- Floor of a raised tray that carries one gearbox on an engine trolley.
- Datum: centre of the tray; z from the trolley's deck.
- Tray wall: 710 × 610 mm outside, 2 mm sheet, outer corner radius 25 mm, 88 mm high, welded to the deck.
- A plastic liner rests on the floor at z 66. Two 30 mm round pegs are welded on at (−282, −20) and (199, −20) to locate it.
- The space below, down to the deck, is empty and otherwise closed.
- Load: 1,300 N, for a gearbox of up to 133 kg on an area of about 270 × 280 mm centred at (−120, 10).
- Welded and painted with the trolley. Indoors.
- 400 a year.

The floor is a flat S235 sheet of 706 × 606 mm, which fills the inside of the wall and is welded to it all round. Its corner radius of 25 mm is slightly larger than the wall's 23 mm inside, so the two halves of the wall fit round it without catching at the corners.

It is 3 mm thick and has no ribs. Taken as a plate resting on its four edges, with the load moved to the middle, which is worse, and spread over a circle of about 280 mm, it sees 3 × 1,300 / (2π × 3²) × 1.95 = 134 MPa, against a yield of 235 MPa. That is for an unbroken sheet. The vent hole lies in the same middle, and bending stress about doubles at the rim of a hole: 2 × 134 = 268 MPa, which is over the yield. This count is on the high side, as the load really lies to one side, and only the rim would yield; but the vent should move out from under the gearbox, to about (300, 250), before the floor is made. With the vent moved, stiffness is the weaker point: taken the same way, the middle could sag by up to 0.14 × 1,300 × 606² / (205,000 × 3³) = 12 mm under the heaviest gearbox. Nothing lies close below, but the sag has to be tested with the liner in place.

A 20 mm hole in the middle vents the closed space underneath, which would otherwise trap air when the paint is baked. Laser cutting makes outline and hole in one pass, with no bends.

The model, in build123d:

```python
"""Tray floor. z = 0 is its underside, 63 mm above the trolley's deck."""

from build123d import *

SKIN = 2
TABLE_T = 3
TRAY = (710, 610, 88)
TRAY_R = 25


def outline(plane, corners):
    """A sketch through corners (u, v), or (u, v, radius) where rounded."""
    with BuildSketch(plane) as sketch:
        Polygon(*[corner[:2] for corner in corners], align=None)
        for u, v, *radius in corners:
            if any(radius):
                fillet(sketch.vertices().sort_by_distance((u, v, 0))[0], radius[0])
    return sketch.sketch


def oblong(wide, long, radius=0, u=0, v=0):
    return [(u + i * wide / 2, v + k * long / 2, radius) for i, k in ((-1, -1), (1, -1), (1, 1), (-1, 1))]


def prism(plane, corners, depth, mode=Mode.ADD):
    extrude(outline(plane, corners), depth, dir=plane.z_dir, mode=mode)


def holes(plane, diameter, points=((0, 0),), depth=None):
    with Locations(plane), Locations(*points):
        Hole(diameter / 2, depth)


with BuildPart() as floor:
    prism(Plane.XY, oblong(TRAY[0] - 2 * SKIN, TRAY[1] - 2 * SKIN, TRAY_R), TABLE_T)
    holes(Plane.XY, 20)  # vent

result = floor.part
```
